Spent air from a robot joint's valves has to pass into a common exhaust line on top of the joint's actuator. The actuator's top is closed and flat: a 42 mm circle with two flats 37 mm apart, at y = ±18.5 from its centre. Three M3 screws pass through it at radius 18 mm and 60°, 180° and 300°, and their heads will rest on this part. Two push-in fittings screw in from above, at (9.5, -3) and (-4.5, -10), each with an M5 stud 3 mm long and a gasket under its 8 mm hexagon. Air must flow freely between them, and must not leak if a blocked line lets the pressure rise to 6 bar. Nine of these a year are needed for a dry laboratory.

The two ports need a passage between them. Instead of drilling cross holes and plugging them, I mill a shallow recess in the underside and let the actuator's flat top close it.

The recess is 30.8 mm across and 1.2 mm deep. An O-ring of 28 x 1.5 mm lies against its wall and is squeezed by 0.3 mm, or 20%. Both ports open inside the ring. At 6 bar the air lifts with 745 mm² × 0.6 MPa = 447 N, about 150 N on each of the three M3 screws that already hold the actuator.

At 5 mm thick the block has 3.8 mm above the recess. The M5 studs, 3 mm long, find thread there and don't reach the actuator. The outline follows the actuator's, flats included. The thinnest wall, 0.9 mm, lies between recess and screw holes, outside the seal.

Milled from 6061-T6 in two settings, then anodised.

The model, in CadQuery:

```python
"""Air block. Lies on the actuator's closed top; its recess, sealed by an O-ring, joins the valves' exhaust to the line."""

import math
import cadquery as cq

M5 = 5
M3_CLEAR = 3.4
TIE_R, TIE_ANGLES = 18, (60, 180, 300)
DRUM_D = 42
DRUM_W = 37
DRUM_EDGE = 0.3
AIR_BLOCK_T = 5
AIR_Y_XY, AIR_ELBOW_XY = (9.5, -3), (-4.5, -10)
AIR_RECESS_D = 30.8
AIR_RECESS_H = 1.2


def polar(radius, angle):
    return radius * math.cos(math.radians(angle)), radius * math.sin(math.radians(angle))


TIE_XY = [polar(TIE_R, a) for a in TIE_ANGLES]


def drum_outline():
    """Round, with a flat on each flank."""
    r, y = DRUM_D / 2, DRUM_W / 2
    x = math.sqrt(r**2 - y**2)
    return (
        cq.Workplane("XY")
        .moveTo(x, -y)
        .threePointArc((r, 0), (x, y))
        .lineTo(-x, y)
        .threePointArc((-r, 0), (-x, -y))
        .close()
    )


recess = cq.Workplane("XY").circle(AIR_RECESS_D / 2).extrude(AIR_RECESS_H)

result = (
    drum_outline()
    .extrude(AIR_BLOCK_T)
    .faces(">Z")
    .edges()
    .chamfer(DRUM_EDGE)
    .cut(recess)
    .faces(">Z")
    .workplane(origin=(0, 0, AIR_BLOCK_T))
    .pushPoints(TIE_XY)
    .hole(M3_CLEAR)
    .pushPoints([AIR_Y_XY, AIR_ELBOW_XY])
    .hole(M5)
)
```
